Cables leave a welding robot's elbow through an opening in its side, and this piece holds the split rubber insert that grips them there. The insert fits a 44 mm hole, is 12 mm long, and carries an 18 mm cable bundle and a 21 mm welding lead. Around the opening the aluminium elbow has a flat, round pad 70 mm across, with four M4 threads on a 57 mm circle. The load is only the pull of the cables, but they are pushed through by hand and must not meet a sharp edge; 1,500 are needed a year.

Little force acts here, so what counts is a smooth edge against the cables. Acetal gives that without paint or deburring, and a ring is quickly turned from tube and drilled.

The bore is 44 mm for the insert, rounded to 2 mm at both ends so that neither rubber nor cable is cut. At 68 mm outside, the ring stays within the 70 mm pad. That leaves the 4.5 mm screw holes 4.2 mm of material toward the bore and 3.2 mm toward the rim.

A thickness of 6 mm holds half of the insert's length and is stiff enough for four button-head screws. The outer top edge is rounded as well, because the cables bend away across it.

The model, in FreeCAD:

```python
"""Gland plate."""

import math
import FreeCAD as App
import Part
from FreeCAD import Vector

CLEAR = {4: 4.5}


def polar(r, angle, x=0, y=0):
    return x + r * math.cos(math.radians(angle)), y + r * math.sin(math.radians(angle))


def ring(circle, count, start=0):
    return [Vector(*polar(circle / 2, start + 360 * k / count), 0) for k in range(count)]


GLAND_D, GLAND_BORE, GLAND_T = 68, 44, 6
GLAND_SCREWS = ring(57, 4)
EDGE_RADIUS = 2
EDGE_CHAMFER = 0.5


def is_lower_rim(edge):
    """The outer edge of the bottom face."""
    return (isinstance(edge.Curve, Part.Circle)
            and abs(edge.Curve.Radius - GLAND_D / 2) < 0.01
            and abs(edge.CenterOfMass.z) < 0.01)


piece = Part.makeCylinder(GLAND_D / 2, GLAND_T)
piece = piece.cut(Part.makeCylinder(GLAND_BORE / 2, GLAND_T + 2, Vector(0, 0, -1)))

# round both ends of the bore and the upper rim, chamfer the lower rim
rounded = [e for e in piece.Edges if isinstance(e.Curve, Part.Circle) and not is_lower_rim(e)]
piece = piece.makeFillet(EDGE_RADIUS, rounded)
piece = piece.makeChamfer(EDGE_CHAMFER, [e for e in piece.Edges if is_lower_rim(e)])

# screw holes
holes = [Part.makeCylinder(CLEAR[4] / 2, GLAND_T + 2, at + Vector(0, 0, -1)) for at in GLAND_SCREWS]
piece = piece.cut(holes)

result = piece
Part.show(result)
```
